Please design the end stop for a pivot pin on the robot's arm. It clamps the inner ring of the bearing on the pin.

Datum is the ring's outer face. The ring's bore is 40 mm, its edge rounded out to about 42 mm, and outside 49 mm diameter the bearing's seal begins, which must not be touched. The pin ends 0.5 mm inside that face. An M12 screw comes through a 13.5 mm hole in the pin's middle, reaches 18 mm beyond the face and is tightened from the far end to about 40 kN.

The bearing sits in an eye, so round the ring's face there is a 73 mm opening, 8 mm deep, before free space begins. Other castings pass 50 mm from the face. The piece must be held still while the screw is turned. It works in damp dust. One per robot, 400 a year.

A nut and washer would do the clamping, but they are two loose pieces to hold inside a recess. One threaded disc replaces them, turned from C45 bar and blackened.

It is 52 mm across and 20 mm thick, so all 18 mm of the screw's end is in thread, one and a half diameters. The screw doesn't come out at the back, and 30 mm is left to the passing castings.

Only a raised land, 47 mm across and 0.5 mm high, touches the bearing. It presses on the ring between 42 and 47 mm, where 40 kN makes about 114 MPa, and the rest of the disc stands back from the seal.

Only the screw centres the disc, and it has 0.75 mm of play each way in the pin. A land 48 mm across could reach 24.75 mm from the axis, 0.25 mm onto the seal; at 47 mm it stays 0.25 mm clear.

Two flats, 46 mm apart, are milled over the outer 15 mm. The eye hides the first 8 mm of the disc, so 12 mm of flat stands free for a spanner.

The model, in CadQuery:

```python
"""Retaining plate. z = 0 is its free face; the land meets the bearing's ring at z = 20."""

import cadquery as cq

EYE_SPACER = (52, 12)
EYE_LAND = (47, 0.5)  # clear of the seal, however the disc shifts with its screw
RETAINER_T = 20
RETAINER_FLATS = (46, 15)

a, b, land, rim = EYE_SPACER[1] / 2, EYE_SPACER[0] / 2, EYE_LAND[0] / 2, RETAINER_T - EYE_LAND[1]

# Points (radius, z), to be revolved about z.
RETAINER_SECTION = [
    (a, 0),
    (b - 0.5, 0),
    (b, 0.5),
    (b, rim),
    (land + 0.5, rim),
    (land, RETAINER_T),
    (a, RETAINER_T),
]

across, high = RETAINER_FLATS
spanner_flats = cq.Workplane("XY").pushPoints([(across, 0), (-across, 0)]).rect(across, across).extrude(high)

result = (
    cq.Workplane("XZ")
    .polyline(RETAINER_SECTION)
    .close()
    .revolve(360, (0, 0, 0), (0, 1, 0))
    .cut(spanner_flats)
)
```
